- A rubber track is tensioned by pushing its idler axle along a slot in the robot's side plate. This part is what the pushing screw bears on.
- Datum: axle centre at working tension, on the plate's outer face.
- Plate: 4.76 thick, with two M4 threads 51 ahead of the axle, 13 above and 13 below its height.
- Screw: M5 × 50 with a lock nut, parallel to the plate and 7.5 out from it. It meets the axle's round foot, 40 across.
- The axle moves up to 16 toward the lug when the track is slackened.
- The rim of the turning track wheel passes over this place, 14 out from the plate.
- Force along the screw: up to 760 N.
- Wet and gritty; adjusted by hand on site. 300 a year.

The wheel's rim, 14 mm out, settles the height. I make the lug 12.5 high and sink the two M4 heads 4.5 into it, so nothing stands up toward the rim.

It is a plain block of 6061-T6, milled from bar, 16 long and 40 wide. The M5 thread runs through all 16 mm, 20 turns, which is ample for 760 N and for repeated adjustment. The lug ends 43 ahead of the axle's centre. With the axle slackened by 16, its foot still has 7 mm to spare.

The push acts 7.5 above the plate and tries to tip the lug. Over the 8 mm from the screws to the edge away from the axle, that is about 360 N in each M4, and the sideways share is 380 N each. Both are modest for an M4.

The model, in build123d:

```python
"""Tension lug.

The origin is on the plate's outer face, midway between the two M4 screws and 51 ahead of the axle's centre; x points to the axle, and z out from the plate.
"""

from build123d import *

CLEAR = {3: 3.4, 4: 4.5, 5: 5.5, 6: 6.6, 8: 8.5, 10: 10.5, 16: 16.5, 22: 22.5}
TENSION_LUG = (16, 40, 12.5)
LUG_SCREW = 13
LUG_SUNK = 4.5
LUG_COUNTERBORE = 8
JACK_OUT = 7.5
DOWN = (Align.CENTER, Align.CENTER, Align.MAX)
SIDES = (-1, 1)


def at(point, way=(0, 0, 1), x=None):
    """A place at a point, with its z along way."""
    return Location(Plane(point, x_dir=x or ((1, 0, 0) if abs(way[0]) < 0.9 else (0, 1, 0)), z_dir=way))


def holes(places, d, depth):
    with Locations(*places):
        Cylinder(d / 2, depth, align=DOWN, mode=Mode.SUBTRACT)


LUG_SCREWS, LUG_JACK = [Pos(0, s * LUG_SCREW, TENSION_LUG[2]) for s in SIDES], at((-TENSION_LUG[0] / 2, 0, JACK_OUT), (-1, 0, 0))

length, width, height = TENSION_LUG
with BuildPart() as lug:
    with BuildSketch():
        RectangleRounded(length, width, 2)
    extrude(amount=height)
    holes(LUG_SCREWS, CLEAR[4], height)
    holes(LUG_SCREWS, LUG_COUNTERBORE, LUG_SUNK)
    holes([LUG_JACK], 5, length)

result = lug.part
```
